This block is the fixed root of a motor-driven prosthetic thumb. The origin is on the knuckle axis, Y along it, X out along the thumb's base, Z to its back.

- A worm wheel 4 mm wide sits at Y = 0 on a 3 mm spindle. A 2 mm pin at (X, Z) = (-4.53, -2.11) stops it turning, and it must sit without side play.
- The gear case turns 85° on the spindle, its lugs 8.6 mm apart inside. Open, it rests on a flat at Z = -3.4. Closing, it sweeps the space below the axis ahead of X = -1, and at Z = -10 ahead of X = -2.2.
- The block stands on a cradle 15.2 mm wide. That plane lies 20.5 mm from the axis, behind it, its normal tilted 15° from X toward -Z. From the axis's foot on the plane, an M3 screw enters 12.7 mm toward the -Z side, with a 2 mm dowel 4.3 mm beside it toward +Y.

Drive torque is 1 N m. 60 a year.

One piece has to hold the wheel still, carry the spindle and act as the open stop. I mill it from 7075-T6, because the walls round the wheel are thin, and anodise it.

Behind the knuckle the block is 13 mm wide. At the spindle it narrows to two cheeks, 8.4 mm over both, which pass between the lugs with 0.1 mm a side. Each slot is milled to suit its own wheel, with an allowance for the coat, and the two are kept together. Once anodised it is at most 0.02 mm wider than the wheel, so 4.02 mm for a wheel of 4 mm, and an M1.6 screw across it draws the cheeks in. From the slot's end to the screw each wall is 3.7 mm long and 4.5 mm thick, so the screw's 500 N or so brings each cheek in by about 0.02 mm, where 0.01 mm is needed, and the wheel sits without side play. A slot of 4.12 mm, which any 4 mm wheel enters, would need 0.06 mm a side and leave about 0.08 mm of side play.

The pin carries the torque. At 5 mm from the axis 1 N m is 200 N, and with 2 mm of the pin in each wall it bears with about 25 MPa.

The top is flat at Z = -3.4 for the gear case to rest on. The nose slopes back below the axis to let it swing past. The foot is cut on the slant, and its M3 thread and dowel hole are square to that face, so they are made in a jig.

CAD program (build123d, mm):

```python
"""Thumb block."""

import math
from collections import namedtuple
from build123d import *

Y = (0, 1, 0)
Z = (0, 0, 1)
NY = (0, -1, 0)
Bore = namedtuple("Bore", "at along d depth fit blind sink head pitch", defaults=(None, False, 0, None, None))
Gear = namedtuple("Gear", "module teeth width backlash")
PITCH = {1.6: 0.35, 2: 0.4, 2.5: 0.45, 3: 0.5, 4: 0.7, 5: 0.8}  # ISO 261 coarse
DRILL_POINT = 118
LOOSE = 0.02


def polar(r, angle, centre=(0, 0)):
    return centre[0] + r * math.cos(math.radians(angle)), centre[1] + r * math.sin(math.radians(angle))


THUMB_PIVOT, THUMB_LEAN = (45, 19), 15
WORM_PLAY, TOOTH_GAIN = 0.05, 0.3  # the bronze teeth are thicker by the gain, and the steel thread as much thinner
WHEEL = Gear(0.6, 25, 4, WORM_PLAY - TOOTH_GAIN)
SPINDLE_D = 3
HUB_R = 2.9
WHEEL_PIN = (5, 205)
HEEL_DROP = 3.4
CORNER = 1.6  # inside corners left by a 3 mm end mill
BLOCK_HALF, BLOCK_TOP, BLOCK_FOOT, BLOCK_SEAT, BLOCK_EDGE = 6.5, -HEEL_DROP, -10.5, -22, 3.5
BLOCK_NOSE = [(-10, BLOCK_FOOT, 6), (-2.9, -7.6, 1.5), (-1.5, BLOCK_TOP)]
CHEEK_HALF, WHEEL_SLOT_END = 4.2, -10.5
WHEEL_SLOT = WHEEL.width + 0.02  # at most, once anodised: each slot is milled to its own wheel, and the pinch screw closes the rest
CHEEK = [(-8, BLOCK_TOP), BLOCK_NOSE[-1], (0, 0), (-0.3, 2.85), (-5.6, 2.4, 3)]
PEG = (7.5, 9, 6.4)
PINCH_SCREW = (-6.8, -5.9)
NOSE_HOLES = [Bore((0, CHEEK_HALF, 0), NY, SPINDLE_D + LOOSE, 2 * CHEEK_HALF, "ream"),
              Bore((polar(*WHEEL_PIN)[0], CHEEK_HALF, polar(*WHEEL_PIN)[1]), NY, 2, 2 * CHEEK_HALF, "ream"),
              Bore((PINCH_SCREW[0], BLOCK_HALF, PINCH_SCREW[1]), NY, 1.8, BLOCK_HALF - 2, head=(3.3, 2)),
              Bore((PINCH_SCREW[0], -BLOCK_HALF, PINCH_SCREW[1]), Y, 1.6, BLOCK_HALF - 2, "tap")]
CRADLE_FLOOR = -1.5
THUMB_SCREW_X, THUMB_DOWEL_Y = 57.7, 4.3
THUMB_FOOT_HOLES = [Bore((THUMB_SCREW_X, 0, CRADLE_FLOOR), Z, 3, 6, "tap", True), Bore((THUMB_SCREW_X, THUMB_DOWEL_Y, CRADLE_FLOOR), Z, 2.05, 3.5, None, True)]


def rounded_path(points, closed):
    """Lines through (u, v), joined by tangent arcs at each (u, v, radius)."""
    spots, corners = [Vector(*p[:2]) for p in points], []
    for k, p in enumerate(points):
        here = spots[k]
        if len(p) < 3:
            corners.append([here])
            continue
        a, b = (spots[k - 1] - here).normalized(), (spots[(k + 1) % len(spots)] - here).normalized()
        half = math.acos(a.dot(b)) / 2
        corners.append([here + a * (p[2] / math.tan(half)), here + (a + b).normalized() * (p[2] / math.sin(half) - p[2]), here + b * (p[2] / math.tan(half))])
    edges = []
    for k, corner in enumerate(corners):
        if len(corner) == 3:
            edges.append(Edge.make_three_point_arc(*corner))
        if closed or k + 1 < len(corners):
            edges.append(Edge.make_line(corner[-1], corners[(k + 1) % len(corners)][0]))
    return edges


def facing_up(edges):
    face = Face(Wire(edges))
    return face if face.normal_at().Z > 0 else -face


def outline(points):
    return facing_up(rounded_path(points, True))


def across(x):
    """Sketch plane (y, z) at x; it extrudes toward +x."""
    return Plane.YZ.offset(x)


def window(u0, u1, v0, v1, r=0, mode=Mode.ADD):
    add(outline([(u, v, r) if r else (u, v) for u, v in ((u0, v0), (u1, v0), (u1, v1), (u0, v1))]), mode=mode)


def drilled_size(hole):
    """Diameter and full depth of the drill that starts a hole."""
    if hole.fit == "tap":
        pitch = hole.pitch or PITCH[hole.d]
        return hole.d - pitch, hole.depth + 2 * pitch * hole.blind
    return (round(hole.d - 0.2, 1) if hole.fit == "ream" else hole.d), hole.depth


def drill(holes):
    for hole in holes:
        mouth, (d, depth) = Plane(hole.at, z_dir=hole.along), drilled_size(hole)
        wall = [(hole.d / 2, 0), (hole.d / 2, hole.depth)]
        if hole.sink:
            wall[:1] = [(hole.sink / 2, 0), (hole.d / 2, (hole.sink - hole.d) / 2)]
        if hole.head:
            wall[:1] = [(hole.head[0] / 2, 0), (hole.head[0] / 2, hole.head[1]), (hole.d / 2, hole.head[1])]
        if depth > hole.depth:
            wall += [(d / 2, hole.depth), (d / 2, depth)]
        point = depth + hole.blind * d / 2 / math.tan(math.radians(DRILL_POINT / 2))
        revolve(mouth * (Plane.XZ * outline([(0, 0), *wall, (0, point)])), Axis(hole.at, hole.along), mode=Mode.SUBTRACT)


def block_nose(*top):
    """The forked end of a knuckle block, which carries the worm wheel and the spindle; top leads to its rear end."""
    back = top[-1][0]
    with BuildPart() as nose:
        with BuildSketch(Plane.XZ):
            add(outline([*top, (back, BLOCK_FOOT), *BLOCK_NOSE]))
        extrude(amount=BLOCK_HALF, both=True)
        with BuildSketch(across(back)):
            window(-BLOCK_HALF, BLOCK_HALF, BLOCK_FOOT, BLOCK_HALF, BLOCK_EDGE)
        extrude(amount=-back, mode=Mode.INTERSECT)
        with BuildSketch(Plane.XZ):
            Circle(HUB_R)
            add(outline(CHEEK))
        extrude(amount=CHEEK_HALF, both=True)
        with BuildSketch():
            window(WHEEL_SLOT_END, 2 * HUB_R, -WHEEL_SLOT / 2, WHEEL_SLOT / 2, CORNER)
        extrude(amount=-BLOCK_FOOT + 1, both=True, mode=Mode.SUBTRACT)
        drill(NOSE_HOLES)
    return nose.part


THUMB_SEAT = Pos(THUMB_PIVOT[0], 0, THUMB_PIVOT[1]) * Rot(0, -90 - THUMB_LEAN, 0)


def moved(holes, place):
    return [h._replace(at=point(place, *h.at), along=way(place, h.along)) for h in holes]


def point(place, x=0, y=0, z=0):
    return tuple(round(v, 4) for v in (place * Pos(x, y, z)).position)


def way(place, direction):
    return tuple(round(v, 6) for v in (place * Pos(*direction)).position - place.position)


nose = block_nose((BLOCK_SEAT - PEG[0], BLOCK_TOP))
with BuildPart() as block:
    add(nose)
    split(bisect_by=Plane(THUMB_SEAT.inverse() * Pos(0, 0, CRADLE_FLOOR)))
    drill(moved(THUMB_FOOT_HOLES, THUMB_SEAT.inverse()))

result = block.part
```
